Floor of a mobile robot's equipment bay, indoors; 20 a year. Datum: column axis, y rearward, mm.

- Rests on level frame tubes: sides at x ±235 (40 wide), crossbars at y −8, 50, 640, 694. M5 screws into the sides at y 10, 360, 720.
- Clear the column's foot: x ±102, y −46 to 64.
- 12 kg battery, M5: (±140, 530/670).
- Power board, M3: (0/±84, 321/429).
- M4: rack (±174, 515/675); panels (±80, 261), (±50, 746); units (170, 352/448), (−165, 346/458), (−150, 274/326); covers (±65, 82/200), (±128.4, 12.9), (±190, 140/600), (±110, 702).
- 6 mm cover pegs: (±120, 95), (±160, 220).
- Plugged cables pass down near (0, 285) and (0, 470).
- All screws enter from above; nothing is reachable below. Threads at least one diameter deep.
- Room inside the covers and their lugs: x ±268, y up to 780; in front y −71 at x ±110, sloping back to −39 at x ±255. Keep it light.

Nobody can hold a nut underneath, so the plate itself carries the threads. One diameter of M5 asks for 5 mm; I take 6 mm of 6061-T6, laser-cut and tapped. It weighs about 6 kg. Steel of the same thickness would weigh 18.

The rear half of the battery stands over the two rear crossbars, which keeps the plate's sag small. The outline ends flush with the side tubes at x ±255 and runs from y −67 to 762, which takes in the last panel's screws. Its front edge slopes back toward the sides.

A notch 220 mm wide, open to the front and reaching to y 72, leaves 8 mm round the column's foot; the column's load goes straight into the frame. Two slots of 140 × 22 mm let several plugged cables through side by side. The peg holes are 6.5 mm, loose enough for covers that are also held by screws.

The part in OpenSCAD (millimetres):

```openscad
// Deck plate.

$fn = 96;

BASE_X = 290;
NOSE_Y = -118;
TAIL_Y = 802;
NOSE_ANGLE = 12.5;
CLEAR_M5 = 5.5;  // ISO 273, medium
TUBE = 40;
RAIL_X = 235;
DECK_T = 6;
DECK_LUGS = [140, 600];
LUG_X = 150;
TAIL_LUG_X = 110;
DECK_LUG_REACH = 100;
RAMP_POSTS = [[120, 95], [160, 220]];
RAMP_PEG = 6;
RACK_Y = 600;
POWER_Y = 375;
CONVERTER_AT = [170, 400];
SAFETY_AT = [-165, 402];
RADIO_AT = [-150, 300];
PANEL_Y = 247;
SERVICE_Y = 760;
CABLE_SLOTS = [[0, 285], [0, 470]];
SLOT = [70, 11, 10];  // half length, half width, corner radius
CORNER_R = 6;

function grid(us, vs) = [for (u = us, v = vs) [u, v]];

// Points on the plus side, and their mirror images.
function both_sides(half) = [for (p = half, s = [1, -1]) [s * p[0], p[1]]];

DECK_SCREWS = grid([-RAIL_X, RAIL_X], [10, 360, 720]);
RAMP_SCREWS = grid([65], [82, 200]);
BATTERY_HOLES = grid([-140, 140], [-70, 70]);
RACK_SCREWS = grid([-174, 174], [RACK_Y - 85, RACK_Y + 75]);
POWER_HOLES = grid([-84, 0, 84], [-54, 54]);
CONVERTER_HOLES = grid([0], [-48, 48]);
SAFETY_HOLES = grid([0], [-56, 56]);
RADIO_HOLES = grid([0], [-26, 26]);
PANEL_SCREWS = grid([-80, 80], [PANEL_Y + 14]);
SERVICE_SCREWS = grid([-50, 50], [SERVICE_Y - 14]);

// The lugs reach inward from each cover's outer wall: nose, tail and sides.
DECK_LUG_SCREWS = both_sides([
    [LUG_X - DECK_LUG_REACH * sin(NOSE_ANGLE),
     NOSE_Y + LUG_X * tan(NOSE_ANGLE) + DECK_LUG_REACH * cos(NOSE_ANGLE)],
    [TAIL_LUG_X, TAIL_Y - DECK_LUG_REACH],
    for (y = DECK_LUGS) [BASE_X - DECK_LUG_REACH, y]
]);

module rounded(radius) {
    offset(r = radius) offset(delta = -radius) children();
}

module oblong(u0, u1, v0, v1, radius) {
    rounded(radius)
        translate([u0, v0]) square([u1 - u0, v1 - v0]);
}

module holes(diameter, centres) {
    for (c = centres)
        translate(c) circle(d = diameter);
}

module chassis_plan(tail) {
    edge = RAIL_X + TUBE / 2;
    rounded(CORNER_R)
        polygon([[60, -78], [edge, -36], [edge, tail],
                 [-edge, tail], [-edge, -36], [-60, -78]]);
}

module cable_slot() {
    oblong(-SLOT[0], SLOT[0], -SLOT[1], SLOT[1], SLOT[2]);
}

linear_extrude(height = DECK_T)
difference() {
    chassis_plan(SERVICE_Y + 2);

    holes(CLEAR_M5, DECK_SCREWS);
    translate([0, RACK_Y]) holes(5, BATTERY_HOLES);
    translate([0, POWER_Y]) holes(3, POWER_HOLES);

    holes(4, concat(DECK_LUG_SCREWS, RACK_SCREWS, PANEL_SCREWS,
                    SERVICE_SCREWS, both_sides(RAMP_SCREWS)));
    translate(CONVERTER_AT) holes(4, CONVERTER_HOLES);
    translate(SAFETY_AT) holes(4, SAFETY_HOLES);
    translate(RADIO_AT) holes(4, RADIO_HOLES);

    holes(RAMP_PEG + 0.5, both_sides(RAMP_POSTS));

    oblong(-110, 110, -100, 72, CORNER_R);
    for (at = CABLE_SLOTS)
        translate(at) cable_slot();
}
```
